- Sits on a small gearmotor and drives the screw that raises and lowers a mower's cutting unit.
- Motor shaft: 4 mm, with a flat 1.5 mm from its axis that starts at a shoulder (z = 0). The motor turns at 230 rpm; the screw should turn at just under 100.
- Driven gear: PA6, module 1, 40 teeth, 20°, axis 28.5 mm away, 6 mm wide from z 0. A flange on it covers the mesh from z 6 up.
- Tooth force: 8.5 N at most.
- No grease is renewed in service. The space is sealed and dry.
- Yearly need: 20,000.

The centre distance leaves 57 - 40 = 17 teeth. That gives 230 × 17 / 40 = 98 rpm at the screw, and 17 is also about the fewest teeth that a 20° form allows without undercut.

I choose acetal because it runs on the nylon gear with little wear when dry, better than nylon on nylon. The teeth are moulded, since the load is light: 8.5 N on a face 5.5 mm wide is about 5 MPa at the root.

The width of 5.5 mm leaves 0.5 mm under the gear's flange, which keeps the pinion from climbing off. The bore is 0.09 mm smaller than the shaft, and its flat takes the torque.

A ring groove from the top, down to z 3, leaves walls of about 1.7 mm under the teeth and round the bore. The floor below it is still 3 mm thick, so the plastic cools more evenly than in a solid blank, but not quite evenly. If the teeth shrink 0.3% more at the floor, they stand 0.003 × 8.5 = 0.03 mm further in there, which only adds a little play to the mesh.

CAD program (CadQuery, mm):

```python
"""Height pinion."""

import math
import cadquery as cq


def polar(r, degrees):
    return r * math.cos(math.radians(degrees)), r * math.sin(math.radians(degrees))


MODULE = 1
PINION_TEETH = 17
GEAR_W = 6


def spur_gear(teeth, shaft, flat, wide):
    """Involute teeth of 20 degrees with 0.15 of backlash to the pair, on a bore with a flat."""
    pitch = MODULE * teeth / 2
    base, root, tip = pitch * math.cos(math.radians(20)), pitch - 1.25 * MODULE, pitch + MODULE
    involute = lambda r: math.tan(math.acos(min(base / r, 1))) - math.acos(min(base / r, 1))
    half = lambda r: math.degrees((math.pi * MODULE / 2 - 0.075) / (2 * pitch) + involute(pitch) - involute(r))
    radii = [base, (base + pitch) / 2, pitch, (pitch + tip) / 2, tip]

    profile = cq.Workplane("XY").moveTo(*polar(root, -half(root)))
    for k in range(teeth):
        a = 360 * k / teeth
        rising = [polar(r, a - half(r)) for r in radii]
        falling = [polar(r, a + half(r)) for r in reversed(radii)]
        profile = (
            profile.lineTo(*rising[0])
            .spline(rising[1:], includeCurrent=True)
            .lineTo(*falling[0])
            .spline(falling[1:], includeCurrent=True)
            .lineTo(*polar(root, a + half(root)))
        )
        if k < teeth - 1:
            profile = profile.lineTo(*polar(root, a + 360 / teeth - half(root)))
    gear = profile.close().extrude(wide)

    r, x = (shaft - 0.09) / 2, flat - 0.04
    y = math.sqrt(r**2 - x**2)
    bore = (
        cq.Workplane("XY", origin=(0, 0, -1))
        .moveTo(x, -y)
        .lineTo(x, y)
        .threePointArc((-r, 0), (x, -y))
        .close()
        .extrude(GEAR_W + 2)
    )
    return gear.cut(bore)


groove = (
    cq.Workplane("XZ")
    .polyline([(3.6, GEAR_W + 1), (3.7, 3), (5.4, 3), (5.5, GEAR_W + 1)])
    .close()
    .revolve(360, (0, 0, 0), (0, 1, 0))
)

result = spur_gear(PINION_TEETH, 4, 1.5, GEAR_W - 0.5).cut(groove)
```
